- Covers a roller brush from above and behind, and carries its spray nozzles.
- Datum: the front face of the beam that carries it, at mid-height and mid-length. Ahead, up and level are the beam's own: it leans 23° down to the front. The beam is 1700 mm long and 60 mm high, with M5 slots at mid-height and 20 mm above and below.
- The brush's axis lies 83 mm ahead, level with the datum. It is 130 mm in diameter, with bristles 1620 mm long.
- At 500 rpm the bristles move forward on the glass, so they carry water back over the top.
- Six nozzles with G1/8 threads, 280 mm apart, the row centred 12 mm left of the datum. They point down at the brush, but their deflectors throw the fan forward, on to the glass ahead of it; nozzle and fitting have 13 mm hexagons, and the nozzle reaches 17 mm.
- It may not pass the beam's ends.
- It carries only itself, nozzles and water, but hangs far forward, so mass counts.
- 200 a year.

Mass decides the sheet. The developed width is about 260 mm, so at 1660 mm long and 1.2 mm thick the hood weighs about 1.4 kg; 2 mm sheet would bring 2.3 kg. 5052 bends and rolls well at this gauge.

The blank is laser-cut with all its holes. Lip and skirt are bent first, then the arch is rolled to a 75 mm outside radius through 95°. It stands some 43 mm above the bristles, which leaves the nozzles about 25 mm of air.

After the arch comes a 20 mm flat, where the six 10 mm nozzle holes give the hexagons a flat seat. A 12 mm lip, turned up by 20°, stiffens the free edge. Behind the brush a straight leg lies on the beam, and a 36 mm skirt slopes under the brush to catch water thrown back. Leg and skirt stop 45 mm short of each end.

Six M5 screws alternate between the upper and lower slots, so the leg can't rock. Two 4 mm holes near the ends hang the hood for painting.

The model, in CadQuery:

```python
"""Hood. X points ahead, Y to the left, Z up; the origin lies 67 behind the datum, so the beam's front face is at x = 67."""

import math
import cadquery as cq

SIDES = (-1, 1)
sin, cos, tan = (lambda a: math.sin(math.radians(a))), (lambda a: math.cos(math.radians(a))), (lambda a: math.tan(math.radians(a)))
CLEAR = {3: 3.4, 4: 4.5, 5: 5.5, 6: 6.6}  # clearance holes
CELL = 20
BEAM_U = 47
BEAM_Y = -12  # the beam's middle lies 12 to the right of the nozzle row's
HOOD_T, HOOD_L, HOOD_LEG_L, HOOD_R, HOOD_SWEEP, HOOD_RISE = 1.2, 1660, 1570, 75, 95, 34
HOOD_FLAT = 20
HOOD_LIP = 12
HOOD_LIP_ANGLE = 20
SKIRT = 36
SKIRT_ANGLE = 45
HOOD_SCREWS = [(y, CELL * (-1) ** k) for k, y in enumerate(range(-750, 751, 300))]
NOZZLE_Y, NOZZLE_AT, NOZZLE_HOLE = [280 * (k - 2.5) for k in range(6)], 9, 10
HOOD_EYE, HOOD_EYE_IN = 4, 15  # the hood hangs by these holes to be coated


def step(point, length, angle):
    return point[0] + length * cos(angle), point[1] + length * sin(angle)


HOOD_U, HOOD_TANGENT = BEAM_U + CELL, HOOD_R * tan(HOOD_SWEEP / 2)
HOOD_CREST = (HOOD_U, HOOD_RISE + HOOD_TANGENT)
HOOD_NOSE = step(HOOD_CREST, HOOD_TANGENT + HOOD_FLAT, 90 - HOOD_SWEEP)
HOOD_LINE = [step(HOOD_NOSE, HOOD_LIP, 90 - HOOD_SWEEP + HOOD_LIP_ANGLE), HOOD_NOSE, HOOD_CREST, (HOOD_U, -HOOD_RISE), step((HOOD_U, -HOOD_RISE), SKIRT, SKIRT_ANGLE - 90)]
HOOD_RADII = [HOOD_T, HOOD_R - HOOD_T, HOOD_T]
NOZZLE_U, NOZZLE_W = step(HOOD_CREST, HOOD_TANGENT + NOZZLE_AT, 90 - HOOD_SWEEP)
NOZZLE_UP = (-cos(HOOD_SWEEP), 0, sin(HOOD_SWEEP))


def bent_section(line, thickness, radii):
    """The section of bent sheet in XZ: one face follows the line, and the metal lies to its left."""
    points = [cq.Vector(*p) for p in line]
    ways = [(b - a).normalized() for a, b in zip(points, points[1:])]
    normals = [cq.Vector(-way.y, way.x) for way in ways]
    far = [p + (a + b) * (thickness / (1 + a.dot(b))) for p, a, b in zip(points, normals[:1] + normals, normals + normals[-1:])]
    section = cq.Sketch().polygon([*points, *far[::-1], points[0]])
    for k, radius in enumerate(radii, 1):
        inner, outer = (far[k], points[k]) if ways[k - 1].cross(ways[k]).z > 0 else (points[k], far[k])
        section = section.reset().vertices(cq.selectors.NearestToPointSelector(inner.toTuple())).fillet(radius)
        section = section.reset().vertices(cq.selectors.NearestToPointSelector(outer.toTuple())).fillet(radius + thickness)
    return section.reset()


hood = (
    cq.Workplane("XZ", origin=(0, HOOD_L / 2, 0))
    .placeSketch(bent_section(HOOD_LINE, HOOD_T, HOOD_RADII))
    .extrude(HOOD_L)
)

# leg and skirt are shorter than the arch
ends = (
    cq.Workplane("XY", origin=(HOOD_U, 0, HOOD_RISE))
    .pushPoints([(0, s * HOOD_L / 2) for s in SIDES])
    .rect(2 * SKIRT, HOOD_L - HOOD_LEG_L)
    .extrude(-(2 * HOOD_RISE + SKIRT))
)

screws = (
    cq.Workplane("YZ", origin=(HOOD_U, 0, 0))
    .pushPoints(HOOD_SCREWS)
    .circle(CLEAR[5] / 2)
    .extrude(HOOD_T)
)

nozzle_plane = cq.Plane(origin=(NOZZLE_U, 0, NOZZLE_W), xDir=(0, 1, 0), normal=NOZZLE_UP)
nozzles = (
    cq.Workplane(nozzle_plane)
    .pushPoints([(y - BEAM_Y, 0) for y in NOZZLE_Y])
    .circle(NOZZLE_HOLE / 2)
    .extrude(-HOOD_T)
)
eyes = (
    cq.Workplane(nozzle_plane)
    .pushPoints([(s * (HOOD_L / 2 - HOOD_EYE_IN), 0) for s in SIDES])
    .circle(HOOD_EYE / 2)
    .extrude(-HOOD_T)
)

result = hood.cut(ends).cut(screws).cut(nozzles).cut(eyes)
```
